On top of a school robot sits a sensor that looks for an infrared ball, and its front needs a closed window. Distances run forward from the case's mounting hole, heights from the case's axis. The case is 22.4 mm square with 4.2 mm corners and 1.5 mm walls. Its lower half ends at 17 mm and its upper half at 26 mm. A 1.7 mm peg, 1.2 mm high, stands on the floor and another on the ceiling, both at 15.2 mm. Five detectors look outward over 240° from a ring centred at 23.2 mm, 3.6 to 6.6 mm below the axis. Their board reaches forward to 30 mm and 7.4 mm to each side, and a post on it ends 8.3 mm above the axis. The two halves close round the part by hand. It will be knocked and dropped. 100,000 a year.

The window has to pass infrared and survive drops, so I mould it in a dark polycarbonate made for that. It carries on the case's 22.4 mm square to 33 mm, with a 1.5 mm front and edges rounded to 1.8 mm.

The detectors sit below the axis, and the outer two look partly backward. That is why the lower half of the window runs back to 17 mm, where the case's lower half begins. Their lines of sight still leave right at that edge, so part of their rearward view is shaded.

A sleeve about 1 mm thick reaches on inside both halves of the case, to 13.4 mm. It has a 1.9 mm hole for each peg, so the closed case holds the part without screws or glue. The room inside is 17 mm square and clears the board and the post. It is cored from the rear in one straight pull, and two slides free the rest.

The part in OpenSCAD (millimetres):

```openscad
/* Finder cap. The origin is the case's mounting hole; Y points to the rear and Z up, and the case's axis lies at Z = 16. */

$fn = 96;

DRAFT = 0.6;
SENSOR_HALF = 11.2;
SENSOR_AXIS = 16;
SENSOR_R = 4.2;
SENSOR_WALL = 1.5;
SENSOR_SPLIT = -17;
SENSOR_BROW = -26;
FINDER_FRONT = -33;
FINDER_FILLET = 1.8;
SLEEVE_END = -13.4;
SLEEVE_IN = [1.6, 2.6];
SLEEVE_PEG_Y = -15.2;
eps = 0.01;


// A sketch in (X, Z), extruded along Y.
module along_y(y0, y1) {
    translate([0, y1, 0])
        rotate([90, 0, 0])
            linear_extrude(y1 - y0)
                children();
}

module sensor_section(inset = 0) {
    half = SENSOR_HALF - inset;
    r = SENSOR_R - inset;
    translate([0, SENSOR_AXIS])
        offset(r = r)
            offset(delta = -r)
                polygon([
                    [half - 0.15, -half], [half, 0], [half - 0.15, half],
                    [-half + 0.15, half], [-half, 0], [-half + 0.15, -half]
                ]);
}

// The full section, with its front edge rounded.
module rounded_front(front, r) {
    steps = 24;
    hull() {
        along_y(front + r, SENSOR_SPLIT)
            sensor_section();
        for (i = [1 : steps]) {
            a = 90 * i / steps;
            y = front + r * (1 - sin(a));
            along_y(y, y + eps)
                offset(delta = -r * (1 - cos(a)))
                    sensor_section();
        }
    }
}

// The full section ahead of the case's upper half, its lower part back to the case's lower half, and a sleeve that reaches into both.
module sensor_front(front) {
    difference() {
        union() {
            difference() {
                rounded_front(front, FINDER_FILLET);
                translate([-15, SENSOR_BROW, SENSOR_AXIS])
                    cube([30, -SENSOR_BROW, 30 - SENSOR_AXIS]);
            }
            along_y(SENSOR_BROW - 0.1, SLEEVE_END)
                sensor_section(SLEEVE_IN[0]);
        }
        translate([0, SLEEVE_PEG_Y, 0])
            cylinder(d = 1.9, h = 30);
    }
}

// Narrows toward the front.
module sleeve_room(front) {
    half = SENSOR_HALF - SLEEVE_IN[1] - 0.1;
    r = 2;
    depth = SLEEVE_END + 0.1 - front;
    translate([0, SLEEVE_END + 0.1, SENSOR_AXIS])
        rotate([90, 0, 0])
            hull()
                for (x = [-1, 1], y = [-1, 1])
                    translate([x * (half - r), y * (half - r), 0])
                        cylinder(r1 = r, r2 = r - depth * tan(DRAFT), h = depth);
}

difference() {
    sensor_front(FINDER_FRONT);
    sleeve_room(FINDER_FRONT + SENSOR_WALL);
}
```
